A take-out robot's carriage trails a cable chain along the back of its main beam. This part carries the chain's resting run.

Datum: x from the beam's first fixing thread, y back from the beam's rear face, z up from its underside.

- Beam: seven M6 threads in the rear face at x = 0 to 1,320, 220 mm apart, z = 27. The face is flat from z = 19 to 81.
- Chain: 56 mm wide, centred on y = 96, underside at z = −25. It rests from x = 60 to at most 1,335.
- The chain's fixed end takes two M4 screws from above, at x = 72, y = 86 and 106.
- A connector bracket ends at x = −40.
- Chain and lines weigh about 2 kg a metre and roll at up to 0.9 m/s.
- Oil mist and dust.
- 500 a year.

The chain needs a long, smooth floor hung from one side, which suits a single bent sheet. I laser-cut it from 3 mm DC01, bend it and powder-coat it. Two bends are enough: a flange against the beam, the floor, and an outer lip.

It runs from x = −30 to 1,355, so the chain never rolls off its end. The floor is 138 mm deep overall. That leaves 11 mm between the chain and the lip, which stands 17 mm above the floor, stiffens the edge and keeps the chain from wandering off.

Seven 6.6 mm holes take the beam's screws. The chain's weight acts 94 mm out from the flange: 0.02 N/mm × 94 / 1.5 mm² gives about 1.3 MPa at the bend, so thickness is set by handling and not by load.

Two 5.4 mm holes take M4 clinch nuts on the underside. The floor stays flat for the chain, and its screws go in from above. These holes are masked when the tray is coated.

CAD program (FreeCAD, mm):

```python
"""Traverse tray. The brief's datum lies at x = -20, y = 90, z = 300 here."""

import math
import FreeCAD as App
import Part
from FreeCAD import Vector

THREAD = {3: (0.5, 3.4, 5.5, 6.5, 2.5, 2), 4: (0.7, 4.5, 7, 8, 3, 2.5), 5: (0.8, 5.5, 8.5, 9.5, 4, 3), 6: (1, 6.6, 10, 11, 5, 4),
          8: (1.25, 9, 13, 14.5, 6, 5), 10: (1.5, 11, 16, 17.5, 8, 6), 12: (1.75, 13.5, 18, 20, 10, 8)}
CLINCH_HOLE = 5.4
BEAM_W = 180
TRAY_X, TRAY_Y, TRAY_Z, TRAY_T = (-50, 1335), 228, 272, 3
TRAY_SCREWS, TRAY_SCREW_Z = [-20 + 220 * k for k in range(7)], 327
CHAIN = {"Traverse": (56, 25, 83.5, 695, 40, 55), "Product kick": (64, 40, 149, -644, -588, -474), "Runner kick": (32, 20, 59, -375, -243, -208),
         "Product lift": (55, 30, 93, 1170, 699, 1060), "Runner lift": (40, 16, 57.5, 1247, 755, 1190)}
CHAIN_SCREW = 12
Z_CHAIN_Y = 186
NORTH, UP = Vector(0, 1, 0), Vector(0, 0, 1)


def drilled(d, spots, way, depth):
    return [Part.makeCylinder(d / 2, depth, Vector(*spot), way) for spot in spots]


def clearance(size, spots, way, depth):
    return drilled(THREAD[size][1], spots, way, depth)


def chain_screws(name, end):
    """Where the two screws of a chain's end lie: (along the run, across it)."""
    width, _, _, bend, *ends = CHAIN[name]
    along = ends[end] + math.copysign(CHAIN_SCREW, bend - ends[end])
    return [(along, way * min(10, width / 2 - 8)) for way in (-1, 1)]


def bend_edges(shape, z):
    """The edges along x at height z."""
    return [e for e in shape.Edges if e.BoundBox.XLength > 1 and abs(e.CenterOfMass.z - z) < 0.01]


TRAY_NUTS = [(x, Z_CHAIN_Y + y, TRAY_Z) for x, y in chain_screws("Traverse", 0)]

t, y0 = TRAY_T, BEAM_W / 2
back_top, front_top = TRAY_SCREW_Z + 12, TRAY_Z + 20
section = [(y0, back_top), (y0, TRAY_Z), (TRAY_Y, TRAY_Z), (TRAY_Y, front_top),
           (TRAY_Y - t, front_top), (TRAY_Y - t, TRAY_Z + t), (y0 + t, TRAY_Z + t), (y0 + t, back_top)]
profile = Part.makePolygon([Vector(TRAY_X[0], y, z) for y, z in section + section[:1]])
part = Part.Face(profile).extrude(Vector(TRAY_X[1] - TRAY_X[0], 0, 0))
part = part.makeFillet(2 * t, bend_edges(part, TRAY_Z))
part = part.makeFillet(t, bend_edges(part, TRAY_Z + t))

holes = clearance(6, [(x, y0, TRAY_SCREW_Z) for x in TRAY_SCREWS], NORTH, t)
holes += drilled(CLINCH_HOLE, TRAY_NUTS, UP, t)

result = part.cut(Part.makeCompound(holes))
Part.show(result)
```
